An air valve stands upright in the centre of a bottle cap. This part joins the valve to the cap and carries air down into the bottle. All heights are from the cap's top face.

- Port in PTFE: 1/4-28 UNF, tapped to 10.1 mm deep, then a 5.4 mm bore to a flat floor at 11.5 mm with a 2.5 mm air hole
- An O-ring, 6 × 2.5 mm, seals on the top face and wants 15 to 25% squeeze every time the valve is replaced by hand
- The valve housing above ends in a PEEK spigot 6.9 mm across where it enters this part, 10.8 mm up. It goes 6.3 mm in and must be joined permanently and airtight
- Nut heads all round leave a space 14.9 mm across
- Air passage at least 2 mm
- A 20 N sideways knock, 43.8 mm up
- Solvent vapour; 121 °C autoclave
- 20,000 a year

The knock decides the material. It bends the stem at the port's mouth with 20 × 43.8 = 876 N mm. At the thread's root, 5.3 mm across with a 2.3 mm bore, that is 62 MPa. PP would yield, so the part is injection moulded in PEEK, which also welds to the spigot.

The stem ends in a plain nose, 5.3 mm across and 2.8 mm long, which passes the tapped length and lands on the port's floor. The sealing face is 13.5 mm above the nose's end, so once the nose lands, 2.0 mm is left for the O-ring: 20% squeeze. The floor is PTFE and creeps under a nose that is forced: if it sinks by 0.125 mm, the squeeze reaches 25%. So the user stops turning once the nose lands.

The body is 11 mm across, with walls of about 2 mm round the socket. For the ultrasonic weld, the socket's mouth guides the spigot with 0.05 mm of play. The last 1.4 mm is moulded 0.25 mm a side too small, and the spigot melts its way in. The air bore narrows with its draft from 2.5 to about 2.2 mm.

CAD program (CadQuery, mm):

```python
"""Valve foot. z = 0 is the face that squeezes the O-ring."""

from math import radians, tan
import cadquery as cq

DRAFT = 1
FINE_DRAFT = 0.6
EDGE = 0.3
ROUND = 0.5
SHEAR_H = 1.4
WELD_PLAY = 0.05
MELT_TRAP = 0.85
UNF_D = 6.35
VALVE_DEPTH = 11.5
ORING_GAP = 2
FOOT_D, FOOT_H, FOOT_FACE, FOOT_TAPER, WAIST_H = 11, 8.8, 10, 1.5, 3.7
STEM_NOSE = 5.3
STEM_NOSE_H = 2.8
WAIST_D = 7
SOCKET_DEPTH = 6.3
AIR_D = 2.5


def lean(length, angle=DRAFT):
    return abs(length) * tan(radians(angle))


def cone(d0, z0, d1, z1):
    """A round feature on the axis, d0 across at z0 and d1 across at z1."""
    return (
        cq.Workplane("XZ")
        .polyline([(0, z0), (d0 / 2, z0), (d1 / 2, z1), (0, z1)])
        .close()
        .revolve(360, (0, 0, 0), (0, 1, 0))
    )


def barrel(d, z0, z1, draft=DRAFT):
    """A boss or bore that is d across at z0 and narrows toward z1 by its draft."""
    return cone(d, z0, d - 2 * lean(z1 - z0, draft), z1)


def weld_socket(d, mouth, tip):
    """For a spigot that is d across at the mouth: a guide, then the shear step. Drawn as welded: the step has melted back to the spigot's size and its melt fills the chamfer at the spigot's tip. The mould makes the step 0.25 mm a side smaller than the spigot, down to the socket's floor, without that chamfer."""
    step, trap = tip + SHEAR_H, tip + MELT_TRAP
    at_step, at_trap = (d - 2 * lean(z - mouth, FINE_DRAFT) for z in (step, trap))
    return (
        barrel(d + 2 * WELD_PLAY, mouth, step, FINE_DRAFT)
        .union(cone(at_step, step, at_trap, trap))
        .union(cone(at_trap, trap, at_trap - 2 * MELT_TRAP, tip))
    )


tip, floor = -ORING_GAP - VALVE_DEPTH, FOOT_H - SOCKET_DEPTH

# 1/4-28 stem
stem = barrel(UNF_D, 0, tip + STEM_NOSE_H, 0).faces("<Z").edges().chamfer(ROUND)
# lands on the port's floor, which sets the O-ring's squeeze
nose = barrel(STEM_NOSE, tip + STEM_NOSE_H, tip, FINE_DRAFT)

foot = (
    stem.union(nose)
    .union(cone(FOOT_FACE, 0, FOOT_D, FOOT_TAPER))
    .union(barrel(FOOT_D, FOOT_TAPER, FOOT_H, FINE_DRAFT))
    .faces(">Z")
    .edges()
    .chamfer(EDGE)
    .edges(cq.selectors.BoxSelector((-4, -4, -0.1), (4, 4, 0.1), boundingbox=True))
    .fillet(EDGE)
    .cut(weld_socket(WAIST_D - 2 * lean(WAIST_H, FINE_DRAFT), FOOT_H, floor))
    .cut(barrel(AIR_D, tip, FOOT_H, FINE_DRAFT))
)

result = foot
```
